- Job: a pair of these forms the short rear lever of a lifting link, which an air cylinder pulls down.
- Datum: the link's pivot; forward is along the link.
- Pivot boss: 86 mm round. Link tube: 70 mm square, runs forward from the boss. The plates lie on its two sides.
- Cylinder pin: 30 mm, 320 mm behind the pivot; it must not turn in the plates.
- Two stop bars, 15 mm thick with tabs 30 mm wide, about 170 mm behind: one 16 mm above the axis, leaning 6°, one 15 mm below, leaning 23°.
- Load: 10 kN pull in normal use, 15 kN at 5 bar, shared by both plates. The lifting moment must pass into the tube gradually.
- Room: 20 mm beside the tube.
- 120 a year.

This is a flat lever with openings at set places, so I laser-cut it from 12 mm S355 plate. The outline follows the moment: 54 mm radius round the boss, tapering to 30 mm at the pin.

In front of the pivot the plate runs on along the tube and ends in a 10 mm nose, 200 mm out. The long seam brings the moment into the tube over its length, not in one weld at the boss.

The weak section is at the pivot, where the boss hole leaves 11 mm of plate above and below. Each plate takes 5 kN at a lever of 320 mm: 1,600,000 / 11,400 = 140 MPa, or about 210 MPa at 5 bar, even without help from the boss.

The stop bars' slots are 0.4 mm larger than the tabs, and the boss hole is 0.4 mm larger than the boss. The pin hole is bored after welding, through both plates in one pass, so that the pin runs true. An M6 thread from the rear edge takes a set screw that locks the pin. Two 6.6 mm holes hold the plates for that boring.

CAD program (FreeCAD, mm):

```python
"""Tail plate."""

import math

import FreeCAD as App
import Part
from FreeCAD import Vector

DROOP, LIFT = 21, 44  # the links rest on their lower stop, and rise by LIFT
CUT_PLAY = 0.4  # play in a laser-cut hole
CLEAR = {4: 4.5, 5: 5.5, 6: 6.6, 8: 9, 10: 11, 12: 13.5, 16: 17.5, 20: 22}
PLATE_T = 12
ROOF_SLOPE = 27
CYLINDER_PIN_D = 30
BOSS_D = 86
TAIL, TAIL_R, TAIL_END_R, TAIL_LAP, TAIL_NOSE_R = 320, 54, 30, 190, 10  # the tail plates run on along the tube and are welded all round
TAIL_HOLD_DOWNS = (-265, -85)  # screw holes by which the plates are held for boring
STOP_AT = 170
STOP_FACE = 24
STOP_T = 15
STOP_TAB = 30
STOP_LEANS = (ROOF_SLOPE - DROOP, LIFT - DROOP + 180)
X = Vector(1, 0, 0)
Z = Vector(0, 0, 1)


def lock_hole(centre, outward, reach):
    """For the set screw that keeps a cylinder pin from turning in its fork"""
    return Part.makeCylinder(6 / 2, reach - CYLINDER_PIN_D / 2 + 1, Vector(*centre, PLATE_T / 2) + outward * reach, -outward)


TAIL_LOCK = [lock_hole((-TAIL, 0), -X, TAIL_END_R)]


def taper_to(x, radius):
    """The flanks from the round at the pivot to a smaller one at x."""
    lean = math.asin((TAIL_R - radius) / x)
    flank = [(centre + r * math.sin(lean), r * math.cos(lean)) for centre, r in ((0, TAIL_R), (x, radius))]
    return [Vector(a, b, 0) for a, b in flank] + [Vector(a, -b, 0) for a, b in flank[::-1]]


TAIL_HOLES = [Part.makeCylinder(CLEAR[6] / 2, PLATE_T, Vector(x, 0, 0)) for x in TAIL_HOLD_DOWNS]

tail = taper_to(-TAIL, TAIL_END_R)
nose = taper_to(TAIL_LAP, TAIL_NOSE_R)
profile = Part.Wire([
    Part.Arc(nose[0], Vector(0, TAIL_R, 0), tail[0]).toShape(),
    Part.LineSegment(tail[0], tail[1]).toShape(),
    Part.Arc(tail[1], Vector(-TAIL - TAIL_END_R, 0, 0), tail[2]).toShape(),
    Part.LineSegment(tail[2], tail[3]).toShape(),
    Part.Arc(tail[3], Vector(0, -TAIL_R, 0), nose[3]).toShape(),
    Part.LineSegment(nose[3], nose[2]).toShape(),
    Part.Arc(nose[2], Vector(TAIL_LAP + TAIL_NOSE_R, 0, 0), nose[1]).toShape(),
    Part.LineSegment(nose[1], nose[0]).toShape(),
])
plate = Part.Face(profile).extrude(Z * PLATE_T)

cuts = []
for x, d in ((0, BOSS_D + CUT_PLAY), (-TAIL, CYLINDER_PIN_D)):
    cuts.append(Part.makeCylinder(d / 2, PLATE_T, Vector(x, 0, 0)))
for lean in STOP_LEANS:
    width, height = STOP_TAB + CUT_PLAY, STOP_T + CUT_PLAY
    slot = Part.makeBox(width, height, PLATE_T, Vector(-width / 2, STOP_FACE - STOP_T / 2 - height / 2, 0))
    slot.rotate(Vector(0, 0, 0), Z, -lean)
    slot.translate(Vector(-STOP_AT, 0, 0))
    cuts.append(slot)

for tool in cuts + TAIL_LOCK + TAIL_HOLES:
    plate = plate.cut(tool)

result = plate
Part.show(result)
```
